Please design the link that bends a fingertip as the joint below it bends. It is used in two fingers of each hand: 400 a year.

Datum: the middle joint's axle with the finger straight; y to the palm, z to the fingertip. The lower pin, at y −4.8, z 1.7, belongs to the segment below. The upper pin, at y 4.9, z 28.2, belongs to the fingertip, which turns about an axle at z 24. Pins are 2 mm, axles 3 mm, slots 2.1 mm wide.

The middle joint bends to 87° and the fingertip to 56°. At full bend the straight line between the pins passes only 0.5 mm from the centre of the middle axle, about 5 mm from the lower pin. With the finger straight it passes 3.2 mm from the end axle, on the palm side.

The link carries 63 N, pull or push, and about 315 N in a knock.

A straight link would run into the middle axle at full bend, so this one is bowed. Close to the lower pin its centre line swings about 2.5 mm to the back, which leaves only about 0.1 mm between link and axle, just past the top of the bow. The cut edge there must therefore lie within 0.05 mm of its place from the eyes. Near the upper pin it bows slightly the other way, by up to 0.45 mm, to pass the end axle on the palm side.

A bow means bending. The link is 2.3 mm wide and 1.9 mm thick, so 63 N at 2.5 mm would give 94 MPa in a straight bar. The bend's radius of only 3 mm raises that by 35% at its inner edge, to 127 MPa, plus 14 MPa of direct stress. A knock brings five times as much, about 705 MPa. Mild or annealed sheet would stay bent after that; full-hard 301 yields at 965 MPa.

The bow lies in the plane of the sheet, so the laser cuts it at no extra cost and nothing has to be formed. The eyes have a radius of 2.2 mm, stand 28.2 mm apart, and are reamed to 2.03 mm in one jig.

The part in build123d (millimetres):

```python
"""Second link. The origin is the lower pin; x runs to the upper pin, y to the back of the finger, z through the sheet."""

import math
from build123d import *

MIDDLE_LENGTH = {"": 24, " long": 26.5, " short": 22}
SHEET = 1.9  # the sheet's thickness
EYE = 2.2  # a link's radius round its pin
PIN_RUN = 2.03  # the eye that turns on one
SECOND_ANCHOR, SECOND_LEVER = (-4.8, 1.7), (4.9, 4.2)
SECOND_LINK_WIDE = 2.3
SECOND_LINK_BOWS = ((4.5, 3), (9, 0.5), (-5, -0.45))
SECOND_LINK_BEND = 3


def link_length(anchor, lever, segment):
    return round(math.dist(anchor, (lever[0], lever[1] + segment)), 1)


SECOND_LINK = {size: link_length(SECOND_ANCHOR, SECOND_LEVER, length) for size, length in MIDDLE_LENGTH.items()}
length = SECOND_LINK[""]

with BuildPart() as link:
    with BuildSketch():
        with BuildLine() as path:
            FilletPolyline((0, 0), *SECOND_LINK_BOWS[:-1], Vector(length, 0) + SECOND_LINK_BOWS[-1], (length, 0), radius=SECOND_LINK_BEND)
        SlotArc(path.wire(), SECOND_LINK_WIDE)
        with Locations((0, 0), (length, 0)):
            Circle(EYE)
    extrude(amount=SHEET)
    with Locations((0, 0), (length, 0)):
        Hole(PIN_RUN / 2)

result = link.part
```
